Two of these per robot, 80 a year: the fingers of a bomb disposal gripper. They get rained on, and washed hard after every job.

Each fits into an aluminium lever with a bore of Ø18, 24 mm deep. Measured from the lever's face, the finger should end at 88 mm. On the side that faces the other finger it carries a bonded rubber pad, 12 mm wide and 64 mm long, which must not slide off lengthwise. At the peak the pad presses with 1 kN, 68 mm from the lever's face.

One finger of each pair also takes a plastic probe tip with a Ø16 spigot, 16 mm long, held by a Ø3 cross pin. I'd like both fingers to be the same piece, so that one spare fits either side.

A round finger is a lathe part, and constant washing asks for stainless. 303 turns cleanly and is passivated afterwards.

The body is Ø24 and 88 mm long. A Ø18.07 spigot, 22 mm long, presses into the lever's 18 mm bore. It stays solid, because that's where bending peaks: 1,000 × 68 = 68 N m over 573 mm³ gives 119 MPa, about half of the yield.

From the far end a Ø13 bore runs 60 mm deep to save weight. It stops 28 mm short of the lever's face. Its mouth opens to Ø16 for 18 mm and takes the probe tip, with a 3 mm cross hole 8 mm from the end. Both fingers get this bore, so there is one spare.

The pad lies on a flat milled 2.5 mm into the round, from 20 to 84 mm. Its two end steps keep the pad from sliding. The thinnest wall, between flat and tip bore, is 1.5 mm.

The part in FreeCAD (millimetres):

```python
"""Finger. z = 0 seats on the lever."""

import FreeCAD as App
import Part
from FreeCAD import Vector

EDGE = 0.5  # lead-in chamfer
FINGER_D = 24
FINGER_ROOT = 447
FINGER_END = 535
TIP_PIN = 8
PAD = (20, 84)
PAD_FLOOR = 9.5


def drill(place, d, depth, way=Vector(0, 0, -1)):
    return Part.makeCylinder(d / 2, depth, place, way)


def seat(place, d, depth):
    """A bore with its lead-in."""
    lead_in = Part.makeCone(d / 2, d / 2 + EDGE, EDGE, place - Vector(0, 0, EDGE))
    return drill(place, d, depth).fuse(lead_in)


length = FINGER_END - FINGER_ROOT
top = Vector(0, 0, length)

root = Part.makeCylinder(18.07 / 2, 22, Vector(0, 0, -22))
root = root.makeChamfer(EDGE, [e for e in root.Edges if e.CenterOfMass.z < -21.9])

finger = Part.makeCylinder(FINGER_D / 2, length)
finger = finger.makeChamfer(EDGE, [e for e in finger.Edges if isinstance(e.Curve, Part.Circle)])
finger = finger.fuse(root).removeSplitter()

finger = finger.cut(seat(top, 16, 18))
finger = finger.cut(drill(top, 13, 60))
finger = finger.cut(
    drill(Vector(0, FINGER_D / 2 + 1, length - TIP_PIN), 3, FINGER_D + 2, Vector(0, -1, 0))
)
finger = finger.cut(
    Part.makeBox(
        FINGER_D, 2 * FINGER_D, PAD[1] - PAD[0],
        Vector(-PAD_FLOOR - FINGER_D, -FINGER_D, PAD[0]),
    )
)

result = finger.removeSplitter()
Part.show(result)
```
